One hand steers a vacuum lifter by a grip that also carries the suction air and the load. The grip is split at y = 0; this is the half toward -y. z is from the handle's top, x toward the trigger.

- Above: a valve body with a neck of 84 mm and, below z = -14 mm, a 92 mm collar to hang on. Its air spigot, 26 mm, ends at x = -25, z = -31 mm.
- Below: a 20 mm hollow tilt pin along y at x = 0, z = -180 mm, between cheeks 32.6 mm apart, each sealed by a 3 mm O-ring.
- Inside: 16 mm wide levers on 4 mm pins at (-2, -52) and (-3, -28); a release valve on an axis through (-42, -125), 25 degrees below level, its disc 24 mm across; above it an interlock bellows 15 mm across.
- Both halves together carry 530 N, at up to 600 mbar of vacuum.
- Opens for service; 60 a year.

Ducts, valve rooms and lever pockets cross inside one grip. Splitting it lengthwise opens them all, so the valves are simply laid in. At 60 a year, sintered PA12 gives these shapes without a mould; clear paint seals its pores. The bare seam would leak, so a thin film of peelable silicone sealant goes on the mating faces, clear of the valves, and is renewed whenever the grip is opened.

The load enters at the tilt pin and leaves at the neck. There a 4 mm lip rests on the collar: 530 N over the 1,030 mm² of both halves is 0.5 MPa. Beside the O-ring's recess the pin still has 4.75 mm of bearing: 265 / (20 x 4.75) = 2.8 MPa. Between pin and neck the grip stands behind the load, and bending rules. At the release valve it is 43 mm behind, and both halves together keep a second moment of about 66,000 mm⁴: 530 x 43 x 20.5 / 66,000 = 7.1 MPa, or about 8 MPa with the direct pull. Sintered PA12 breaks at about 45 MPa.

The grip is 38 mm wide and about 43 mm deep, square to its lean, where the hand closes. It leans back to make room for the trigger, and its foot returns to the tube's axis, so the load hangs straight. An 18 mm wide duct runs down it, through the release valve.

Four screws sit in deep pockets on 5 mm floors. The pockets are notched open where they leave the curved skin, so no thin edge remains.

The part in CadQuery (millimetres):

```python
"""Front shell."""

import math
import cadquery as cq

X, Y, Z = cq.Vector(1, 0, 0), cq.Vector(0, 1, 0), cq.Vector(0, 0, 1)

GRIP = [  # z, back, front, half width
    (-10, -50, 50, 50), (-22, -50, 50, 50), (-34, -50, 50, 49), (-44, -47, 47, 43), (-54, -41, 38, 31), (-64, -37, 24, 22), (-76, -38, 10, 19),
    (-92, -46, 0, 19), (-108, -56, -9, 19), (-125, -66, -18, 19), (-143, -74, -26, 19), (-160, -78, -32, 19), (-178, -79, -36, 18), (-196, -76, -38, 16)]
HEAD_WALL, NECK, COLLAR = 3.5, (84, -10, -14), (92, -14, -22)
DUCT_X, DUCT_D, DUCT_W, DUCT_SPIGOT_D, DUCT_SPIGOT_Z = -25, 20, 18, 26, -31
HEAD_ROOM_X = 37.5
LEVER_W = 16
LEVER_PIN = 4
PRINT_PLAY = 0.3
TRIGGER_PIVOT = (-2, -52)
LEVER_PIVOT = (-3, -28)
TRIGGER_SWING = 15
TRIGGER_BACK = [(4, -62), (8, -80), (5, -100), (6, -113)]
TRIGGER_SPRING_Z, TRIGGER_SPRING_X, TRIGGER_SPRING = -76, (-6, 13), (6, 0.6)
SHELL_SCREWS, SHELL_SEAT = [(-42, -29), (42, -29), (-39, -160), (-70, -186)], 5
SHELL_POCKET, SHELL_NOTCHES = 6.2, [(-1, 16), (1, 16), (1, 7.5), (-1, 9.5)]  # each screw's pocket opens that way along x, from that far off the seam, where its wall gets thin
VALVE_AT = (-42, -125)
VALVE_TILT = 25
VALVE = cq.Plane(cq.Location((VALVE_AT[0], 0, VALVE_AT[1]), (0, 1, 0), 90 + VALVE_TILT))
VALVE_ROOMS = [(8, -18, -14), (22, -14, -7), (20, -7, -4), (31, -4, 7), (7.4, 7, 19)]  # spring, tube side, port, gripper side, vent and guide
VENT_SEAT_D, VENT_BOSS_D, RELEASE_FLOOR, RELEASE_BACK = 9, 11, 13, 19.5
RELEASE_W, RELEASE_H, RELEASE_FACE = 16, 22, (25, 36)
BOLT_T = 6
BOLT_NECK_W = 4
BOLT_SHANK_W = 9
BOLT_LIFT = 3
BOLT_FOOT, BOLT_SHOULDER, BOLT_HEAD, BOLT_STUB = (6.2, 8.5), 16, (24, 27), (9, 31)  # up the grip; the stub's d and top
BELLOWS_U = 10.5
BELLOWS_ROOT = 11
BELLOWS_CREST = 15
BELLOWS_TOP = 46
BELLOWS_FLANGE, BELLOWS_GRIP, SENSE_D = (48, 50), 0.4, 3  # the flange is pinched between the shells; the way from the duct
BOLT_SPRING, BOLT_SPRING_SPAN = (5, 0.3), (BOLT_STUB[1], 53)
BOLT_U = (RELEASE_FLOOR + RELEASE_BACK) / 2
TILT_Z = -180
NOSE_R = 16
NOSE_W = 32
TILT_PIN_D = 20
TILT_RING_SEAT = (28, 2.25)


def profile(points):
    """A closed outline from (x, z)."""
    return cq.Workplane("XZ").polyline(points).close()


def rod(at, way, d, length):
    return cq.Solid.makeCylinder(d / 2, length, cq.Vector(at), way)


def block(xs, ys, zs):
    middle = (sum(xs) / 2, sum(ys) / 2, sum(zs) / 2)
    return cq.Workplane("XY", origin=middle).box(*(abs(b - a) for a, b in (xs, ys, zs)))


def both(size):
    return -size / 2, size / 2


def grip_half(inset=0.0, rows=slice(None)):
    """One half of the handle's skin, or of a body that much inside it."""
    sections = []
    for z, back, front, half in GRIP[rows]:
        section = (
            cq.Workplane("XY", origin=((back + front) / 2, 0, z))
            .ellipseArc((front - back) / 2 - inset, half - inset, 180, 360, startAtCurrent=False)
            .close()
        )
        sections.append(section.val())
    return cq.Workplane(obj=cq.Solid.makeLoft(sections))


def on_valve(u, v):
    """A point of the handle's middle plane: u along the release valve, v up the grip."""
    place = VALVE.toWorldCoords((-v, 0, u))
    return place.x, place.z


def valve_block(us, vs, wide):
    """A room that is square to the release valve."""
    corners = [on_valve(u, v) for u, v in zip((*us, *us[::-1]), (vs[0], vs[0], vs[1], vs[1]))]
    return profile(corners).extrude(wide / 2, both=True)


def pulled(point):
    """Where a point of the trigger lies when that is pulled right in."""
    x, z = point[0] - TRIGGER_PIVOT[0], point[1] - TRIGGER_PIVOT[1]
    c, s = math.cos(math.radians(TRIGGER_SWING)), math.sin(math.radians(TRIGGER_SWING))
    return TRIGGER_PIVOT[0] + x * c + z * s, TRIGGER_PIVOT[1] - x * s + z * c


def shell():
    """Half of the handle: the duct from the tube to the tilt pin, the rooms of the release valve and its interlock, and the levers' room in the head."""
    (neck, neck_top, neck_low), (collar, _, bottom), slot, duct = NECK, COLLAR, LEVER_W / 2 + PRINT_PLAY, DUCT_D / 2
    toe = NOSE_R - 0.01
    foot = (
        cq.Workplane("XZ")
        .moveTo(-60, TILT_Z - NOSE_R)
        .lineTo(NOSE_R - toe, TILT_Z - NOSE_R)
        .tangentArcPoint((toe, toe))
        .lineTo(NOSE_R, TILT_Z + NOSE_R - 3)
        .tangentArcPoint((-3, 3))
        .lineTo(-30, TILT_Z + NOSE_R)
        .lineTo(-60, TILT_Z + 2 * NOSE_R)
        .close()
        .extrude(NOSE_W / 2)
    )
    upper = [(DUCT_X - duct, DUCT_SPIGOT_Z + 1), (-29, -64), on_valve(-11.5, 48), on_valve(-12, 30), on_valve(-16, 12), on_valve(-14, 0), on_valve(-7, 0), on_valve(-7, 17),
             on_valve(0, 22), on_valve(0, 55), (-11, -64), (DUCT_X + duct, DUCT_SPIGOT_Z + 1)]
    lower = [on_valve(-4, 0), on_valve(-4, -40), (-64, TILT_Z), (-54, TILT_Z - duct), (0, TILT_Z - duct), (0, TILT_Z + duct), (-42, TILT_Z + duct), (-47, -164),
             on_valve(7, -18), on_valve(7, 0)]
    bolt, (flange, flange_top), roof = (BOLT_U - BOLT_T / 2 - PRINT_PLAY, BOLT_U + BOLT_T / 2 + PRINT_PLAY), BELLOWS_FLANGE, BOLT_SPRING_SPAN[1]
    bellows_rooms = [(BELLOWS_CREST + 1, BOLT_HEAD[0] - PRINT_PLAY, BELLOWS_TOP), (BELLOWS_ROOT, BELLOWS_TOP, flange), (BELLOWS_CREST - BELLOWS_GRIP, flange, flange_top),
                     (BOLT_SPRING[0] + 1, flange_top, roof)]
    reach = [(TRIGGER_PIVOT[0] - 6, -40), (TRIGGER_PIVOT[0] - 6, TRIGGER_PIVOT[1] - 6), *map(pulled, TRIGGER_BACK), (30, -118), (34, -56), (32, -40)]

    room = (
        grip_half(HEAD_WALL, slice(1, 6))
        .cut(block((-60, DUCT_X + DUCT_SPIGOT_D / 2 + 3), both(120), (0, -70)))
        .cut(block((HEAD_ROOM_X, 60), both(120), (0, -70)))
        .cut(block(both(120), both(120), (-52, -70)))
    )
    for x, z in (TRIGGER_PIVOT, LEVER_PIVOT):
        room = room.cut(rod((x, -slot, z), -Y, 10, 50))

    half = (
        grip_half()
        .union(foot)
        .cut(room)
        .cut(rod((0, 0, neck_top), -Z, neck + 2 * PRINT_PLAY, neck_top - neck_low))
        .cut(rod((0, 0, neck_low), -Z, collar + 2 * PRINT_PLAY, neck_low - bottom + PRINT_PLAY))
        .cut(rod((DUCT_X, 0, bottom), -Z, DUCT_SPIGOT_D + PRINT_PLAY, bottom - DUCT_SPIGOT_Z + PRINT_PLAY))
    )
    for points, wide in ((upper, DUCT_W / 2), (lower, DUCT_W / 2), (reach, slot)):
        half = half.cut(profile(points).extrude(wide, both=True))

    for d, start, end in VALVE_ROOMS:
        half = half.cut(cq.Workplane(VALVE).workplane(offset=start).circle(d / 2).extrude(end - start))
    vent_seat = (
        cq.Workplane(VALVE)
        .workplane(offset=VALVE_ROOMS[-1][1])
        .circle(VALVE_ROOMS[-2][0] / 2)
        .circle(VENT_SEAT_D / 2)
        .extrude(1)
    )
    release = (
        cq.Workplane(VALVE)
        .workplane(offset=RELEASE_FLOOR)
        .rect(RELEASE_H + 1, RELEASE_W + 2 * PRINT_PLAY)
        .circle(VENT_BOSS_D / 2)
        .extrude(20)
    )
    half = (
        half.cut(vent_seat)
        .cut(release)
        .cut(valve_block((VALVE_ROOMS[-1][2], RELEASE_FACE[1]), both(RELEASE_H), RELEASE_W))
        .cut(valve_block(bolt, (BOLT_FOOT[1], BOLT_SHOULDER), BOLT_NECK_W + 2 * PRINT_PLAY))
        .cut(valve_block(bolt, (BOLT_SHOULDER, BOLT_HEAD[1] + BOLT_LIFT + 1), BOLT_SHANK_W + 2 * PRINT_PLAY))
    )
    for d, start, end in bellows_rooms:
        half = half.cut(rod(VALVE.toWorldCoords((-start, 0, BELLOWS_U)), VALVE.xDir * -1, d, end - start))
    half = (
        half
        .cut(valve_block((-1, BELLOWS_U), (roof - SENSE_D + 1, roof), 2 * SENSE_D))  # the tube's vacuum comes to the inside of the bellows
        .cut(valve_block((BELLOWS_U, RELEASE_FACE[0]), (BELLOWS_TOP - 2 * SENSE_D, BELLOWS_TOP - SENSE_D), SENSE_D))  # and the open air to its outside
        .cut(rod((TRIGGER_SPRING_X[0], 0, TRIGGER_SPRING_Z), X, TRIGGER_SPRING[0] + 1, 20))
        .cut(rod((0, -NOSE_W, TILT_Z), Y, TILT_PIN_D + PRINT_PLAY, 2 * NOSE_W))
        .cut(rod((0, -DUCT_W / 2, TILT_Z), Y, TILT_PIN_D + 6, DUCT_W))
        .cut(rod((0, -NOSE_W / 2, TILT_Z), Y, *TILT_RING_SEAT))
    )
    for x, z in (TRIGGER_PIVOT, LEVER_PIVOT):
        half = half.cut(rod((x, 0, z), -Y, LEVER_PIN + 0.1, 15.2))
    for (x, z), (way, start) in zip(SHELL_SCREWS, SHELL_NOTCHES):
        half = (
            half.cut(rod((x, 0, z), -Y, 3.2, SHELL_SEAT))
            .cut(rod((x, -SHELL_SEAT, z), -Y, SHELL_POCKET, 50))
            .cut(block((x, x + 2 * way * SHELL_POCKET), (-start, -50), (z - SHELL_POCKET / 2, z + SHELL_POCKET / 2)))
        )
    return half


result = shell()
```
